Where the wrist joints of a welding robot are coupled, eight M3 countersunk screws and a dowel slot lie open on a round seat, 87 mm across and 9 mm wide, and something must cover them. The screw holes are 7 mm wide at the surface and centred 4.5 mm from the seat's edge. The seat ends at a 90 mm shoulder on one side, and the cover may have to pass over a neighbour of 92 mm to get there. It must keep out grinding dust, stand stray spatter and come off by hand whenever a fitter needs the screws. It carries no load. Yearly need: 450.

A plain elastic ring does this without any fastener. Silicone stands heat better than most rubbers and stays elastic, and rings can be cut from an extruded sleeve, so the part needs no mould of its own.

The ring is 9 mm wide and fills the seat. That leaves 1 mm of cover on each side of the 7 mm screw holes.

Its free bore is 85 mm. On the 87 mm seat it is stretched by 2.4 %, which holds it in place. To pass the 92 mm neighbour it stretches by about 8 %, easily done by hand.

The wall is 3 mm. As the seat lies 1.5 mm under the shoulder, the ring stands about 1.5 mm proud, and a fitter's fingers can catch its edge.

CAD program (CadQuery, mm):

```python
"""Small band, as cut. z = 0 is the seat's open edge, and the 90 mm shoulder is at z = -9."""

import cadquery as cq

BAND_T = 3
BAND_STRETCH = 2

r = 46
band = 9
branch_r = r - 1
groove_r = branch_r - 1.5

bore = 2 * groove_r - BAND_STRETCH

result = cq.Workplane("XY").circle(bore / 2 + BAND_T).circle(bore / 2).extrude(-band)
```
